A ball screw's M10 x 1 end needs a nut that clamps the bearing stack through a spacer, whose face spans 10.6 to 13.4 mm, and that can be locked and freed again without hurting the thread. From the spacer's face the thread runs on for 9 mm, and the first 2.5 mm lie inside a fixed cover's 17 mm hole, while the nut turns at up to 2,500 rpm. The builder tightens it to 9.3 N m with a 17 mm spanner; locking is by an M4 x 3 set screw on a brass pad, 3.1 mm across and 1.5 long, and neither may foul the spanner. Thrust peaks at 6,000 N, and the yearly need is 5,000.

The cover's hole decides the shape: a 16 x 3 mm nose goes in with 0.5 mm all round, and a 6 mm thick square stays 0.5 outside, where the spanner reaches it.

- The square is 17 across flats, cut from a 21 mm round. The side hole enters at a corner, where 5.5 mm of steel lie outside the thread. Pad and screw take 4.5 and end 1 mm below the corner. Under a flat there would be only 3.5.
- The M4 hole sits mid-thickness, with 1 mm of steel on either side of it, less at the chamfers.
- All 9 mm are threaded, about 8.4 between chamfers. Clamp and collision together, 10.65 kN, shear the screw's thread with 10,650/(½ × π × 8.8 × 8.4) = 92 MPa.

C45 bar is turned and parted, then flats and side hole are cut. Pressing face and thread come last, in one chucking, so that the face is square to the thread. Tumbling and blackening finish it.

The model, in CadQuery:

```python
"""Locknut. The pressing face is on top; the set screw enters at the corner on +x."""

import cadquery as cq

EDGE = 0.3  # chamfer on machined edges
BORE = 10
NUT_D = 21
NUT_FLATS = 17
NUT_T = 9
NOSE_D, NOSE_L = 16, 3  # it reaches into the cover and presses the spacer; the square stays outside
NUT_CHAMFER = 0.5
SET_D = 4
SET_MOUTH_D = 4.4
SQUARE_T = NUT_T - NOSE_L
SET_AT = SQUARE_T / 2

square = (
    cq.Workplane("XY")
    .rect(NUT_FLATS, NUT_FLATS)
    .extrude(SQUARE_T)
    .rotate((0, 0, 0), (0, 0, 1), 45)
)

nut = (
    cq.Workplane("XY")
    .circle(NUT_D / 2)
    .extrude(SQUARE_T)
    .edges("%CIRCLE")
    .chamfer(NUT_CHAMFER)
    .intersect(square)
)
nose = (
    cq.Workplane("XY", origin=(0, 0, SQUARE_T))
    .circle(NOSE_D / 2)
    .extrude(NOSE_L)
    .faces(">Z")
    .edges()
    .chamfer(EDGE)
)
nut = (
    nut.union(nose)
    .copyWorkplane(cq.Workplane("XY", origin=(0, 0, NUT_T)))
    .pushPoints([(0, 0)])
    .hole(BORE)
)
nut = nut.edges("%CIRCLE").edges(cq.selectors.RadiusNthSelector(0)).chamfer(EDGE)
nut = (
    nut.copyWorkplane(cq.Workplane("YZ", origin=(NUT_D / 2, 0, 0)))
    .pushPoints([(0, SET_AT)])
    .cskHole(SET_D, SET_MOUTH_D, 90, depth=NUT_D / 2)
)

result = nut
```
